Dust on an encoder's glass disc causes miscounts, and this part closes the gap round it. Below is a round metal body, 48 mm across, whose top edge steps in to 45.8 mm for the last 1 mm of height. Above is a 48 mm circuit board, held by spacers 7 mm over the floor of that step. The spacers and a fixed mask inside reach 22.75 mm from the axis, and a flexible strip passes outside at 26.5 mm. The part carries no load and must not lift the board off its spacers. It sits in still air at up to about 100 °C. One goes into each of 8,000 encoders a year.

Only a thin wall fits between the parts inside and the strip outside. The ring is 46 mm in the bore and 48 mm outside, about 1 mm thick, which leaves 0.25 mm to the spacers.

It drops over the body's 45.8 mm step with 0.1 mm a side, so the step centres it and no fastener is needed. Its height is 6.9 mm in a 7 mm space. The 0.1 mm left over ensures that the board rests on its spacers and not on the ring, and is too narrow for coarse dust.

PBT with 30% glass keeps its shape at 100 °C. The ring is injection moulded over a core that fills its bore, with half a degree of draft on both walls so that it releases.

The model, in build123d:

```python
"""Dust ring."""

import math
from build123d import *

DRAFT = 1
BODY_D = 48
POST_L = 6
DUST_WALL, DUST_STEP = 1, 1


def slope(height, angle=DRAFT):
    return height * math.tan(math.radians(angle))


def half_section(*points):
    """Half the section of a round piece from (radius, height) points; a third number rounds that corner."""
    with BuildSketch(Plane.XZ) as section:
        with BuildLine():
            Polyline(*[p[:2] for p in points], close=True)
        make_face()
        for r, z, radius in (p for p in points if len(p) == 3):
            fillet(section.vertices().sort_by_distance((r, z, 0))[0], radius)
    return section.sketch


DUST_H = POST_L + DUST_STEP - 0.1

inner, lean = BODY_D / 2 - DUST_WALL, slope(DUST_H, 0.5)
with BuildPart() as ring:
    revolve(half_section((inner, 0), (BODY_D / 2 + lean, 0), (BODY_D / 2, DUST_H), (inner + lean, DUST_H)), axis=Axis.Z)

result = ring.part
```
